Needed: the weather cover of a satellite receiver on top of a drone. All heights are from the cover's lower rim, in mm, on its centre axis.

A floor disc, 58.2 across and 1.5 thick, fits inside the rim. The receiver board is 54 across and its top face lies at 9.7. On it stands a 25 x 25 antenna that reaches 13.7 and must see the sky through the cover. Four 2.2 mm thread-forming screws come up through the board at radius 24, at 60, 150, 240 and 320 degrees, and end at height 14. They clamp the board and hold the cover on.

It is the aircraft's highest point, so people take hold of it: 30 N sideways. It lives in full sun at 0 to 40 °C. The yearly need is 2,000, one to an aircraft.

The antenna must see through it and the sun falls on it, so the cover is unpainted ASA, moulded with 1.5 mm walls. It is 61.5 mm across with a small lip at the rim, and 16 mm high, which leaves 0.8 mm over the antenna. The sides lean 3 degrees for release and then slope in to a 51.5 mm top; the upper edges are rounded for the hand.

The 58.5 mm bore at the rim takes the floor disc with 0.15 mm all round, so a sideways push can also bear on the disc's edge and not on the screws alone.

Four bosses hang from the roof to height 9.7 and press on the board, so the same screws hold board and cover. Their 1.8 mm pilots end at 14.5, half a millimetre past the screws, and leave 1.5 mm of roof unbroken against the weather.

CAD program (CadQuery, mm):

```python
"""GPS cap."""

import math
import cadquery as cq

DRAFT = 1
BOARD_T = 1.2
WALL = 1.5
PILOT_D, BOSS_D = 1.8, 4.8  # for 2.2 mm thread-forming screws
GPS_D = 61.5
GPS_TOP_D = 51.5
GPS_H = 16
GPS_SIDE_H = 11.5
GPS_LIP = (0.3, 1)
GPS_PCD = 48
GPS_BOARD_Z = 8.5
GPS_SCREW_ANGLES = (60, 150, 240, 320)  # one is out of step, so that the module fits one way only


def turned(profile):
    """A solid of revolution about z from points (radius, z)."""
    return cq.Workplane("XZ").polyline(profile).close().revolve(360, (0, 0), (0, 1))


def pin(d, z0, z1, draft=DRAFT):
    """A drafted pin, d across at z0, that narrows toward z1."""
    return turned([(0, z0), (d / 2, z0), (d / 2 - abs(z1 - z0) * math.tan(math.radians(draft)), z1), (0, z1)])


def round_shoulders(body, radius):
    """Round the two upper circular edges."""
    return body.edges("%CIRCLE").filter(lambda e: e.Center().z > GPS_SIDE_H / 2).fillet(radius)


def gps_skin():
    lean = GPS_SIDE_H * math.tan(math.radians(3))
    skin = turned([(0, 0), (GPS_D / 2 + GPS_LIP[0], 0), (GPS_D / 2, GPS_LIP[1]), (GPS_D / 2 - lean, GPS_SIDE_H), (GPS_TOP_D / 2, GPS_H), (0, GPS_H)])
    return round_shoulders(skin, 1.5)


def gps_screws():
    return [
        (GPS_PCD / 2 * math.cos(math.radians(angle)), GPS_PCD / 2 * math.sin(math.radians(angle)), 0)
        for angle in GPS_SCREW_ANGLES
    ]


skin, r = gps_skin(), GPS_D / 2 - WALL
room = turned([(0, 0), (r, 0), (r - 0.6, GPS_SIDE_H - 0.6), (GPS_TOP_D / 2 - 0.6, GPS_H - WALL), (0, GPS_H - WALL)])
room = round_shoulders(room, 1)
boss, pilot = pin(BOSS_D, GPS_H - 1.2, GPS_BOARD_Z + BOARD_T), pin(PILOT_D, GPS_BOARD_Z + BOARD_T, GPS_H - WALL, 0.5)

cap = skin.cut(room)
for screw in gps_screws():
    cap = cap.union(boss.translate(screw)).cut(pilot.translate(screw))

result = cap
```
